Please design the foot of a free-standing post that carries light barriers in front of a machine. If the post leans, the beam misses its reflector, so it has to stay put on a concrete floor.

The post is a tube 50 mm square and 2 m high, in the middle of the foot. Four upright ribs, 6 mm thick, run out from the middle of its faces and reach 115 mm from the post's axis. We fix things to floors with M12 wedge anchors, which have 24 mm washers and are driven in through the part. Reckon with somebody leaning on the top with 200 N from any side. Two posts per machine, 24 feet a year.

Leaning on the top gives 200 N x 2 m = 400 N m, and the foot has to turn that into a pull on its anchors. I make it 250 mm square with four anchors on a 190 mm square. When it tips about one edge, the two far anchors work at 220 mm and take about 0.9 kN each.

The anchors sit towards the corners because the ribs use the middle of each side. That leaves open floor around every washer for a drill and a socket. The ribs end 10 mm inside the edge, which is room for the weld round their tips.

It is 10 mm S235 plate, laser-cut with its four 13.5 mm holes, and needs no other work before welding. The ribs carry the bending out towards the anchors, so the plate does not have to do that alone.

The model, in CadQuery:

```python
"""Sensor base."""

import cadquery as cq

PLATE = 10
CORNER = 4  # corners of laser-cut plates
CLEAR = {3: 3.4, 4: 4.5, 5: 5.5, 6: 6.6, 8: 9, 10: 11, 12: 13.5, 16: 17.5, 22: 22.5}
BASE = 250
BASE_ANCHORS = 190


result = (
    cq.Workplane("XY")
    .box(BASE, BASE, PLATE, centered=(True, True, False))
    .edges("|Z")
    .fillet(2 * CORNER)
    .faces(">Z")
    .workplane(origin=(0, 0, PLATE))
    .rarray(BASE_ANCHORS, BASE_ANCHORS, 2, 2)
    .hole(CLEAR[12])
)
```
